Wanted: the primary of a flyback transformer that feeds a drive's electronics from a DC bus of up to 707 V. It needs 2.4 mH and carries 0.2 A. The gapped core gives about 0.2 µH for one turn, rising with the square of the turns.

It is wound first, directly on a plastic tube of 11.8 mm diameter, between cheeks 18.8 apart and 21.6 in diameter. Keep 0.9 free at each cheek for leads. Tape and two further windings follow on top and take 2.3 of depth.

The datum is the board's surface under the middle of the tube, whose axis runs along y, 13 up. Both ends go to 0.8 mm pins at y -12.7, x 2.54 and 12.7, free from 3 to 4.2 above the board. The cheek on that side has a notch for the lead at x 2.54, 2.6 wide and open from below up to 4.6 above the board. One pin leads to the switching transistor's drain, whose voltage jumps by hundreds of volts and must not disturb its surroundings. We make 40,000 a year.

Inductance sets the turns: 110² × 0.2 µH = 2.4 mH. I use 0.4 mm enamelled copper wire, which at 0.2 A carries 0.2 / 0.126 = 1.6 A/mm².

The cheeks and their margins leave 18.8 - 1.8 = 17 mm of length. Two layers of 55 turns would need 22 mm, so there are three, about 15 mm long each before enamel. They take 1.2 mm of depth. I allow 1.4, for enamel and uneven lay, and the winding ends at 14.6 mm diameter. The cheeks would allow 17.

The winding starts at the drain's pin, for which I take the one at x 2.54, as its lead is the shorter. The end that jumps in voltage is then the innermost layer, and the quieter layers over it act as its screen.

Three layers end at the far cheek, 17 mm from the margin where the leads go down. So the last end turns round in the far margin and comes back straight across the third layer, on a strip of tape. Wire and tape take 0.4 + 0.1 = 0.5 mm more depth there: 7.3 + 0.5 = 7.8 mm from the axis, where the cheeks allow 8.5. The tape and the two windings on top rise over the crossing, to 7.8 + 2.3 = 10.1 mm from the axis, and the cheeks reach 10.8. I ask their designers to draw them with this hump of 0.5 mm.

Both leads then run down in the free margin at one cheek, pass out to their pins 3.6 mm above the board, and are wrapped there and soldered. The wrap is 0.8 mm high, within the 1.2 mm of free pin.

The part in CadQuery (millimetres):

```python
"""Transformer winding.

The origin is the middle of the winding's axis, which runs along z here.
The board's surface lies 13 below it, toward -y, and the pins stand toward +z.
"""

import math

import cadquery as cq


def mid(ends):
    return (ends[0] + ends[-1]) / 2


TRANSFORMER_AXIS = 13
BOBBIN_TUBE = 11.8
BOBBIN_LENGTH = 21
BOBBIN_CHEEK = 1.1
BOBBIN_PIN = 0.8
BOBBIN_PITCH = 5.08
BOBBIN_ROW = 12.7
BOBBIN_PIN_Z = (-3.5, 4.2)
BOBBIN_FOOT = 3
BOBBIN_XS = [BOBBIN_PITCH * (k - 2.5) for k in range(6)]
MARGIN = 0.9
PRIMARY = dict(turns=110, wire=0.4, build=(BOBBIN_TUBE, 14.6), side=-1, pins=BOBBIN_XS[3::2])
BEND = 0.4
TAPE_STRIP = 0.1  # under the last end, where it crosses the third layer

winding = PRIMARY

(bore, outside), wire, way = winding["build"], winding["wire"], -winding["side"]
end, level = BOBBIN_LENGTH / 2 - BOBBIN_CHEEK - MARGIN, mid((BOBBIN_FOOT, BOBBIN_PIN_Z[1])) - TRANSFORMER_AXIS
start, margin = (bore + outside) / 4, way * (end + MARGIN / 2)
crossing = outside / 2 + TAPE_STRIP + wire / 2

result = cq.Workplane("XY").circle(outside / 2).circle(bore / 2).extrude(end, both=True)

for x in winding["pins"]:
    # The lead lies in the plane through the winding's axis and the pin
    reach = math.hypot(x, level)
    plane = cq.Plane(origin=(0, 0, 0), xDir=(x, level, 0), normal=(level, -x, 0))
    last = x == winding["pins"][-1]  # the first pin is the drain's
    root, height = (-way * (end - 1), crossing) if last else (way * (end - 1), start)
    lead = cq.Workplane(plane).moveTo(start, root)
    if last:
        # The last end turns round at the far cheek and crosses back over the third layer
        lead = (
            lead.lineTo(start, way * BEND - margin)
            .tangentArcPoint((BEND, -way * BEND))
            .lineTo(crossing - BEND, -margin)
            .tangentArcPoint((BEND, way * BEND))
        )
    lead = (
        lead.lineTo(height, margin - way * BEND)
        .tangentArcPoint((BEND, way * BEND))
        .lineTo(reach - BEND, margin)
        .tangentArcPoint((BEND, way * BEND))
        .lineTo(reach, way * BOBBIN_ROW)
        .wire()
    )
    foot = (start * x / reach, start * level / reach, root)
    result = result.union(cq.Workplane("XY", origin=foot).circle(wire / 2).sweep(lead))

    # Turns of wire around the pin
    pin = cq.Workplane("XZ", origin=(x, level, way * BOBBIN_ROW))
    result = result.union(pin.circle(BOBBIN_PIN / 2 + wire).extrude(0.8 / 2, both=True))
    result = result.cut(
        cq.Workplane("XZ", origin=(x, level, way * BOBBIN_ROW))
        .circle((BOBBIN_PIN + 0.04) / 2)
        .extrude(1 / 2, both=True)
    )
```
